The service opening in a transformer tank's cover is closed by a bolted lid on a nitrile gasket. This part sets how far the gasket is squeezed, however hard the bolts are tightened.

- Opening: 635 × 356 mm, corner radius 20 mm. Its centre is the datum.
- Gasket: 5 mm thick when free, covering a band from 3 to 17 mm outside the opening's edge. It must end at 4 mm.
- Below is a steel flange, above a 6 mm steel lid. Both are flat to 45 mm outside the opening.
- Twenty M10 screws stand on a 695 × 416 mm rectangle, with six equal spaces along and four across.
- The gasket must not be pushed outward by 75 kPa in the tank.
- Outdoors, under a vented guard, −20 to +40 °C.
- One per transformer, 200 transformers a year.

Screws alone would crush the gasket near each one and leave it loose between them. A solid frame 4 mm thick lets the lid land all round, and takes a fifth off the 5 mm nitrile.

The frame's inner edge lies 17.5 mm outside the opening. Rubber changes shape but hardly volume: the gasket's section is 14 × 5 = 70 mm², and the room from the opening's edge to the frame is 17.5 × 4 = 70 mm². The squeezed gasket just fills it, and the frame backs it against the pressure.

Outside, the frame measures 725 × 446 mm, level with flange and lid. Twenty 11 mm holes let the screws through and locate it.

It is laser cut from mild steel sheet and zinc plated. Powder coat of 0.1 mm on each face would take 0.2 mm from the 1 mm squeeze; 12 µm of zinc hardly alters it.

CAD program (CadQuery, mm):

```python
"""Gasket stop. A frame round the gasket, on which the lid lands."""

import cadquery as cq

M10_HOLE = 11
HANDHOLE = (635, 356)
HANDHOLE_LAND = 45
ACCESS = (457, 254)
HANDHOLE_R = 20
LID_BAYS = {HANDHOLE: (6, 4), ACCESS: (5, 3)}
LID_STOP_IN = 17.5
LID_BOLT_LINE = 30
GASKET_T = 4


def handhole_bolts(opening):
    w, d = (size + 2 * LID_BOLT_LINE for size in opening)
    nx, ny = LID_BAYS[opening]
    return [(w * (i / nx - 0.5), d * (j / ny - 0.5)) for i in range(nx + 1) for j in range(ny + 1) if i in (0, nx) or j in (0, ny)]


opening = HANDHOLE
t = GASKET_T
hole = M10_HOLE
inside = LID_STOP_IN

window = (
    cq.Workplane("XY")
    .rect(*(size + 2 * inside for size in opening))
    .extrude(t)
    .edges("|Z")
    .fillet(HANDHOLE_R + inside)
)

result = (
    cq.Workplane("XY")
    .rect(*(size + 2 * HANDHOLE_LAND for size in opening))
    .extrude(t)
    .edges("|Z")
    .fillet(HANDHOLE_R)
    .cut(window)
    .faces(">Z")
    .workplane(origin=(0, 0, 0))
    .pushPoints(handhole_bolts(opening))
    .hole(hole)
)
```
